This cover closes the lower front of a disinfection robot. Sizes are from the floor under the drive axle: forward, sideways, up.

- **Posts:** outer faces 188 sideways, centred 298 forward, with M4 nuts at 53 and 150 up. The robot makes 230 V inside, so the posts must earth this cover through its screws.
- **Side panels:** outer faces 190 sideways, front edges 289.5 forward, bottoms 25 up.
- **Upper nose:** starts 184.5 up; its outline turns at 190 sideways, 310 forward and at 155 sideways, 388 forward. Its tip is 455 forward; stay behind that.
- **Laser scanner:** everything more than 308 forward must be open above 124 up.
- **Line sensor:** its recess, 184 wide and up to 57 high, opens through the front. Its bracket reaches 421 forward, 94 each side.

The front castors touch the floor 181 forward, and the robot climbs 1:12 ramps. Expect daily wiping and the odd knock. We build 20 a year.

Flat facets suit a brake press, and 20 a year pays for no mould. I use 2 mm 5052-H32, laser cut except for the notch, folded six times and powder coated. The seats under the four screw heads are masked from the coat, so that the screws earth the cover. The sheet lies on the posts and comes flush with the side panels.

The outline follows the upper nose's two corners, then turns at 95 mm sideways to a flat front 424 mm forward. That leaves 1 mm to the bracket.

On a ramp the front edge needs (424 − 181) / 12 = 20 mm, so a bottom at 25 mm, level with the side panels, clears it.

For the scanner the sheet stops at 124 mm everywhere ahead of 308 mm. Behind that, a narrow ear on each side rises to 183.5 mm and takes the upper screw. Holes are 4.5 mm for M4.

The notch is 184 mm wide, ending 3 mm short of the front corners, so it does not cut into the bends. It is too near them to be cut before folding, though: the 3 mm lip beside it would not reach the shoulder of a 12 mm die, 6 mm from the bend, and the lowest 32 mm of both bends would come out distorted. So the notch is milled after folding, before the coat. A strip 67 mm high remains above it.

The model, in CadQuery:

```python
"""Lower nose."""

import cadquery as cq

SKIN = 2  # cover sheet, also its inside bend radius
SEAM = 1  # gap between two covers
HALF_W = 190
SKIRT_Z, SLOT_Z, SPLIT_Z, DECK_Z = 25, 127, 184, 318
FRONT_SEAM_Y = -290
NOSE = [(HALF_W, -310), (155, -388), (95, -424)]  # corners of the lower nose
NOTCH_W, NOTCH_Z = 184, 57  # ends short of the bends
PANEL_SCREW_Y, PANEL_SCREW_Z = (-298, -70, 70, 262), (53, 150, 207, 291)
LINER_T = 3
WHEEL_WAY = 154
PROFILE = 20
POST_Y = (PANEL_SCREW_Y[0], -(WHEEL_WAY + PROFILE) / 2, (WHEEL_WAY + PROFILE) / 2, PANEL_SCREW_Y[3])
CLEAR = {3: 3.4, 4: 4.5, 5: 5.5, 6: 6.6}
LINER_Y = POST_Y[0] - PROFILE / 2


def mirrored(points):
    return [(-x, y) for x, y in reversed(points)]


def panel_holes(y, heights):
    return (
        cq.Workplane("YZ")
        .pushPoints([(y, z) for z in heights])
        .circle(CLEAR[4] / 2)
        .extrude(2 * HALF_W, both=True)
    )


half = [(HALF_W, FRONT_SEAM_Y - SEAM / 2), *NOSE]

# scanner slot
slot = cq.Workplane("XY").box(4 * HALF_W, HALF_W, DECK_Z, centered=(True, False, False))
slot = slot.translate((0, LINER_Y - HALF_W, SLOT_Z - LINER_T))

# notch of the line sensor
notch = cq.Workplane("XY").box(NOTCH_W, 4 * SKIN, NOTCH_Z, centered=(True, True, False))
notch = notch.translate((0, NOSE[2][1], 0))

nose = (
    cq.Workplane("XY", origin=(0, 0, SKIRT_Z))
    .polyline(half + mirrored(half))
    .close()
    .extrude(SPLIT_Z - SEAM / 2 - SKIRT_Z)
    .edges("|Z and (not >Y)")
    .fillet(2 * SKIN)  # outside of the bends
    .faces("<Z or >Z or >Y")
    .shell(-SKIN)
    .cut(slot)
    .cut(notch)
    .cut(panel_holes(POST_Y[0], PANEL_SCREW_Z[:2]))
)

result = nose
```
